- Holds the left track's wheel drive on its welded frame. Datum: the sprocket's axis and the track's centre plane.
- Drive: flange 210 across, its face 70 inboard; spigot 150 x 15; eight M12 threads on a 180 circle, the first at 22.5°. Its 120 body passes on inboard.
- Frame to weld to: a bulkhead 485 ahead, from 50 below to 140 above the axis; a top plate whose underside is 140 above; a floor bar 38 to 50 below, which ends 85 inboard. An inner side plate stands 130 inboard.
- Keep clear of the belt, at 178 radius, and of a roller 110 across, 295 ahead and 123 below.
- The belt pulls forward with up to 37 kN in the centre plane; torque up to 3,500 N m.
- Mud and water. Four a year.

The belt pulls 75 mm outboard of this plate's middle, so it bends the plate as well as compressing it. Taken alone, a 20 mm plate 202 high sees 37,000 × 75 / 13,470 = 206 MPa, plus 9 MPa of direct compression. That needs S355; S235 would be near yield. Welded to the top, floor and bulkhead, it becomes one wall of a box and sees less.

The blank is laser-cut. Its rear end is a 140 mm radius about the axis, 38 inside the belt. The lower edge runs 62 below the axis, 6 clear of the roller, and drops toward the drive only from 40 behind the roller's axis. That edge also stands 12 below the floor bar, which leaves a ledge for the weld.

Welding will pull the plate out of true. So the 216 mm seat, 5 deep, and the 150.06 pilot are milled, and the eight 13.5 holes drilled, on the finished frame. Four 6.6 holes locate the blank in the welding jig and on the mill; they are drilled, being too small for a laser to cut true in 20 mm plate.

CAD program (CadQuery, mm):

```python
"""Drive plate. The left one, about the sprocket's axis, its back on z = 0; a sunk seat and a pilot take the wheel drive"""

import math
import cadquery as cq

CLEAR = {3: 3.4, 4: 4.5, 5: 5.5, 6: 6.6, 8: 9, 10: 11, 12: 13.5, 16: 17.5, 20: 21}  # clearance holes
TRACK_PITCH = 100
RUN_LINKS = 16
BELT_R = 178
BELT_T = 22
TREAD_H = 18
AXLE_Z, WHEELBASE = BELT_R + BELT_T + TREAD_H, RUN_LINKS * TRACK_PITCH
IDLER_X = 1135
SPROCKET_X = IDLER_X + WHEELBASE
TRACK_T = 8
TRACK_R = 148
TRACK_END = 2480
REAR_BULKHEAD_X = 2230
BULKHEAD_T = 20
BULKHEAD_Z = 168
DRIVE_T = 20
DRIVE_SPIGOT = 150
DRIVE_PCD = 180
DRIVE_SEAT, DRIVE_SEAT_DEEP, DRIVE_PILOT = 216, 5, DRIVE_SPIGOT + 0.06  # milled on the welded frame, parallel to the pads by which it bolts to the machine
DRIVE_R = TRACK_R - TRACK_T
BOX_X = REAR_BULKHEAD_X + BULKHEAD_T
RIB_T = 12


def polar(d, count, start=0):
    """Points on a bolt circle."""
    return [(d / 2 * math.cos(a), d / 2 * math.sin(a)) for a in (math.radians(start + 360 * k / count) for k in range(count))]


front, knee, low = BOX_X - SPROCKET_X, TRACK_END - SPROCKET_X, BULKHEAD_Z - AXLE_Z - RIB_T
nose_mid, nose_end = polar(2 * DRIVE_R, 1, -10)[0], polar(2 * DRIVE_R, 1, -110)[0]

result = (
    cq.Workplane("XY")
    .moveTo(0, DRIVE_R)
    .threePointArc(nose_mid, nose_end)
    .lineTo(knee, low)
    .lineTo(front, low)
    .lineTo(front, DRIVE_R)
    .close()
    .extrude(DRIVE_T)
    .faces(">Z")
    .workplane(origin=(0, 0, 0))
    .cboreHole(DRIVE_PILOT, DRIVE_SEAT, DRIVE_SEAT_DEEP)
    .pushPoints(polar(DRIVE_PCD, 8, 22.5))
    .hole(CLEAR[12])
    .pushPoints(polar(DRIVE_R + DRIVE_SEAT / 2, 3, 60) + [((front + knee) / 2, 0)])
    .hole(CLEAR[6])  # for the welding jig and the mill
)
```
